- This part carries the crush buffer that arrests a robot's shoulder when it overruns forward.
- Datum: the joint's axis, with angles counted anticlockwise, seen from the reducer toward the moving arm.
- It bolts under a reducer flange of 205 mm radius, by five of its M16 screws at 189 mm radius: -33.75, -11.25, 11.25, 33.75 and 56.25 degrees.
- Inside it passes the reducer's body, 170 mm in radius.
- The moving arm runs 50 mm from the flange's face. Its lug sweeps from 217 to 307 mm radius.
- The buffer's sole is 90 x 40 mm, with two M6 screws 66 mm apart. Its centre lies 262 mm out along the -21.5 degree ray, 105 mm anticlockwise from that ray and 20 mm from the flange's face. It faces the ray squarely.
- A crash can crush the buffer fully: 5.6 kJ over 46 mm, about 122 kN on average.
- 200 a year.

A saddle under the flange holds a tongue that stands square to the blow. Both are one piece of 40 mm S355, flame-cut, because a weld at the root would sit where the bending is greatest. The plate leaves 10 mm to the moving arm, so the M16 heads are sunk 20 mm.

The saddle runs from 172 to 213 mm radius, clear of the reducer's body and of the sweeping lug. The five screws sit on one side of the axis, so they don't share the blow evenly. Their centre lies 161 mm out at 11.25 degrees, and the blow passes it at 126 mm: 122 x 0.126 = 15.4 kN m. With the block taken as stiff and without any friction, the screw at -33.75 degrees sees the most: 57 kN, or about 360 MPa of shear on an M16's 157 mm2. The screws are 10.9 and shear at about 600 MPa, so they hold at the average force.

The tongue is 40 mm deep at its tip and deepens toward the last screw. At its root, 77 mm from the load, it is about 68 mm deep and sees 300 MPa at the average force. The peak is higher and may pass the yield point. The saddle passes it sooner: below the root it is 41 x 40 mm and, with the block taken as stiff, carries 7.9 kN m to the two lowest screws, about 700 MPa against a yield point of 345. It yields there and shifts load to the three upper screws. So the block is renewed with its buffer after a full crush, and inspected after any lesser crash.

The part in build123d (millimetres):

```python
"""A2 (shoulder) stop block. z = 0 is the face toward the moving arm; z = 40 lies on the reducer's flange."""

import math
from collections import namedtuple
from build123d import *

HERE = Location()
DOWN = Rot(180, 0, 0)
LEFT = Rot(-90, 0, 0)
RIGHT = Rot(90, 0, 0)
LEAD = 0.8
PITCH = {3: 0.5, 4: 0.7, 5: 0.8, 6: 1, 8: 1.25, 10: 1.5, 12: 1.75, 16: 2, 20: 2.5, 24: 3}
CLEAR = {3: 3.4, 4: 4.5, 5: 5.5, 6: 6.6, 8: 9, 10: 11, 12: 13.5, 16: 17.5, 20: 22, 24: 26}
CAP_HEAD = {3: (5.5, 2.5), 4: (7, 3), 5: (8.5, 4), 6: (10, 5), 8: (13, 6), 10: (16, 8), 12: (18, 10), 16: (24, 14)}
TOOLING_D = 6.6  # holes by which the blank is clamped for machining
Holes = namedtuple("Holes", "at spots d depth kind through pitch", defaults=("drill", False, None))
Seat = namedtuple("Seat", "at d depth above inner fit square", defaults=(0, 0, False, False))
MIDDLE = [(0, 0)]


def polar(radius, angle):
    return radius * math.cos(math.radians(angle)), radius * math.sin(math.radians(angle))


def ring(diameter, count, start=0):
    return [polar(diameter / 2, start + 360 * k / count) for k in range(count)]


Reducer = namedtuple("Reducer", "name od body out length f0 f1 case_pcd case_n case_m case_screw out_pcd out_n out_m out_screw hub sun bore ratio kg")
REDUCER = {
    "A1": Reducer("hollow cycloidal reducer, RV-500C class, 4900 N m", 480, 400, 330, 125, 60, 95, 446, 18, 16, 60, 270, 12, 16, 60, 35, 152, 104, 37.34, 112),
    "A2": Reducer("cycloidal reducer, RV-700N class, 7000 N m", 410, 340, 280, 170, 44, 130, 378, 16, 16, 110, 224, 18, 16, 65, 40, 50, 0, 203.5, 102),
    "A3": Reducer("cycloidal reducer, RV-500N class, 4900 N m", 340, 280, 230, 138, 42, 98, 312, 16, 12, 80, 184, 12, 16, 65, 40, 50, 0, 192.75, 57),
    "A5": Reducer("cycloidal reducer, RV-125N class, 1225 N m", 226, 180, 144, 84, 23, 58, 204, 12, 10, 55, 112, 9, 12, 50, 29, 36, 0, 161, 14),
    "A6": Reducer("hollow cycloidal reducer, RV-100C class, 980 N m", 250, 200, 166, 74, 20, 50, 228, 12, 10, 45, 124, 12, 8, 35, 21, 98, 68, 36.75, 17),
}
STOP_T = 40
STOP_SINK = 20
LUG_W = 50
BUFFER_H = 60
TALL_BUFFER_H = 80
Stop = namedtuple("Stop", "angle inner outer meets")  # a lug cast on the link arm, and how many degrees from a block's middle it meets the buffer
STOPS = {"A2": Stop(5, 217, 307, 21.5), "A3": Stop(178.75, 178, 228, 22.75)}
StopBlock = namedtuple("StopBlock", "gap side buffer height tip behind", defaults=(0, None, BUFFER_H, 22, 2))
STOP_BLOCKS = {"A1": {"stop dog": StopBlock(9)},
               "A2": {"stop block": StopBlock(1, -1, "Tall buffer", TALL_BUFFER_H, 40, 3), "back stop block": StopBlock(9, 1, "Buffer")},
               "A3": {"stop block": StopBlock(0, 1, "Small buffer"), "back stop block": StopBlock(9, -1, "Small buffer")}}
CUT = Mode.SUBTRACT
ON_PLANE = (Align.CENTER, Align.CENTER, Align.MIN)


def turned(points, at=HERE, mode=Mode.ADD):
    """Revolves (radius, z) or (radius, z, fillet) corners about the z axis of at."""
    revolve(at * (Plane.XZ * outline(points)), Axis(at), mode=mode)


def outline(points):
    """A polygon of (x, y) or (x, y, fillet) corners."""
    with BuildSketch(mode=Mode.PRIVATE) as sketch:
        with BuildLine():
            Polyline(*[p[:2] for p in points], close=True)
        make_face()
        for x, y, radius in (p for p in points if len(p) == 3):
            fillet(sketch.vertices().sort_by_distance((x, y, 0))[0], radius)
    return sketch.sketch


def slab(length, width, radius):
    with BuildSketch(mode=Mode.PRIVATE) as sketch:
        RectangleRounded(length, width, radius)
    return sketch.sketch


def prism(sketch, z0, z1, at=HERE, mode=Mode.ADD, taper=0):
    place = at * Pos(0, 0, z0)
    extrude(place * sketch, abs(z1 - z0), dir=Plane(place).z_dir * math.copysign(1, z1 - z0), taper=taper, mode=mode)


def rod(d, z0, z1, at=HERE, mode=Mode.ADD, spots=MIDDLE):
    with Locations(*[at * Pos(x, y, z0) for x, y in spots]):
        Cylinder(d / 2, z1 - z0, align=ON_PLANE, mode=mode)


def pitch_of(holes):
    return holes.pitch or PITCH[holes.d]


def cut_room(cut):
    """What a seat, or a row of holes, takes away."""
    r = cut.d / 2
    with BuildPart(mode=Mode.PRIVATE) as room:
        if isinstance(cut, Holes):
            rod(cut.d, -cut.depth, 0, cut.at, spots=cut.spots)
            if cut.kind == "tap" and not cut.through:
                rod(cut.d - pitch_of(cut), -cut.depth - 2 * pitch_of(cut), -cut.depth, cut.at, spots=cut.spots)
        elif cut.square:
            prism(slab(cut.d, cut.d, 26), -cut.depth, cut.above, cut.at)
        elif cut.fit:
            turned([(0, -cut.depth), (r, -cut.depth), (r, -LEAD), (r + LEAD, 0), (0, 0)], cut.at)
        else:
            rod(cut.d, -cut.depth, cut.above, cut.at)
    return room.part


def machine(cuts):
    """Takes a piece's seats, and then its holes, out of it."""
    for kind in (Seat, Holes):
        if rooms := [cut_room(cut) for cut in cuts.values() if isinstance(cut, kind)]:
            add(rooms, mode=CUT)


def case_spots(g):
    return ring(g.case_pcd, g.case_n, 180 / g.case_n)


def stop_screws(b):
    """The case screws that hold a stop block, counted from its gap."""
    return range(-b.behind, 2) if b.side > 0 else range(-2, b.behind)


def stop_spots(axis, *blocks):
    return [case_spots(REDUCER[axis])[b.gap + k] for b in blocks or STOP_BLOCKS.get(axis, {}).values() for k in stop_screws(b)]


def between_screws(g, gap=0):
    """The places on both sides of a stop's middle screws."""
    return [polar(g.case_pcd / 2, (gap + side) * 360 / g.case_n) for side in (-1, 1)]


def buffer_screws(length):
    return [(side * (length / 2 - 12), 0) for side in (-1, 1)]


def saddle(axis, which, tongue, t=STOP_T):
    """A sector that lies under its case screws, with its tongue."""
    g, b = REDUCER[axis], STOP_BLOCKS[axis][which]
    ends = [polar(g.od, pitches * 360 / g.case_n) for pitches in (stop_screws(b).start + 0.25, stop_screws(b).stop - 0.25)]
    with BuildSketch(mode=Mode.PRIVATE) as sketch:
        Circle(STOPS[axis].inner - 4 if axis in STOPS else g.od / 2 + 5)
        add(outline([(0, 0), *ends]), mode=Mode.INTERSECT)
        add(outline(tongue))
        Circle(g.body / 2 + 2, mode=CUT)
        fillet(sketch.vertices(), 3)
    spots = stop_spots(axis, b._replace(gap=0, side=-b.side))  # seen from the screws' heads
    return Plate(sketch.sketch, t, {"counterbores": Holes(DOWN, spots, CAP_HEAD[g.case_m][0] + 2, STOP_SINK, "flat"), "holes": Holes(DOWN, spots, CLEAR[g.case_m], t, through=True),
                                    "tooling holes": Holes(DOWN, between_screws(g), TOOLING_D, t, through=True)})


def buffer_seat(axis, b):
    s = STOPS[axis]
    return Rot(0, 0, b.side * s.meets) * Pos((s.inner + s.outer) / 2, -b.side * (LUG_W / 2 + b.height), STOP_T / 2) * (LEFT if b.side > 0 else RIGHT)


def stop_block(axis, which):
    """Its tongue lies square to the lug's blow, and is gusseted back to the last screw."""
    g, s, b = REDUCER[axis], STOPS[axis], STOP_BLOCKS[axis][which]
    seat, half = buffer_seat(axis, b), (s.outer - s.inner) / 2
    face = [tuple((seat * Pos(along, 0, -back)).position)[:2] for along, back in ((-half - 35, 0), (half, 0), (half, b.tip))]
    blank = saddle(axis, which, [*face, polar(s.inner - 6, -b.side * (b.behind - 0.4) * 360 / g.case_n)])
    return blank._replace(cuts=blank.cuts | {"buffer threads": Holes(seat, buffer_screws(2 * half), 6, 15, "tap")})


Plate = namedtuple("Plate", "flat t cuts", defaults=({},))
axis = "A2"
which = "stop block"
plate = stop_block(axis, which)

with BuildPart() as part:
    prism(plate.flat, 0, plate.t)
    machine(plate.cuts)

result = part.part
```
